The deck of a roll carriage, a mild steel plate of 1,860 x 640 x 38 mm, is plasma-cut and not flat enough to be screwed to its slides. Each slide offers a flat bridge, and the deck needs true seats there.

- Bridge: 250 mm across, 560 mm along the travel. Datum: its centre. M12 threads lie 70 mm to each side and 200 mm forward and back.
- The M12 screws come from above, through the deck.
- Between the seats, deck and bridge must not touch.
- One seat may have to bear half the loaded carriage: 7.9 kN.
- The four seats of a deck must end in one plane, although the deck warps when things are welded to it.
- 80 a year.

Machining the whole underside of the deck would be slow, so I raise only the places that bear. Each pad is a strip under one row of screws, welded to the deck. All four are then milled together, which brings them into one plane after the weld has done its warping.

The strip is S235 flat bar, sawn to 50 x 480 mm, and 6 mm thick when faced. It reaches 40 mm beyond each screw and stays inside the bridge's 560 mm. The 6 mm keep the raw deck off the bridge.

Two 13.5 mm holes, 400 mm apart, let the M12 screws through. The clamping force therefore goes straight down through solid metal and does not bend the deck. Spread over the strip, 7.9 kN makes only 0.33 MPa.

The model, in CadQuery:

```python
"""Bridge pad.

The origin is the middle of the face that is welded to the deck, 70 mm to one side of the bridge's centre.
x runs across the bridge, y along the travel, and z down from the deck to the bridge.
"""

import cadquery as cq


def pair(half, middle=0):
    return (middle - half, middle + half)


def grid(firsts, seconds):
    return [(a, b) for a in firsts for b in seconds]


CLEAR = {3: 3.4, 4: 4.5, 5: 5.5, 6: 6.6, 8: 9, 10: 11, 12: 13.5, 16: 17.5, 20: 22, 24: 25}
DECK_PAD_T = 6
BRIDGE_PAD = (50, 480)
DECK_SCREW_Y = pair(200)


result = (
    cq.Workplane("XY")
    .box(*BRIDGE_PAD, DECK_PAD_T, centered=(True, True, False))
    .faces(">Z")
    .workplane(origin=(0, 0, DECK_PAD_T))
    .pushPoints(grid([0], DECK_SCREW_Y))
    .hole(CLEAR[12])
)
```
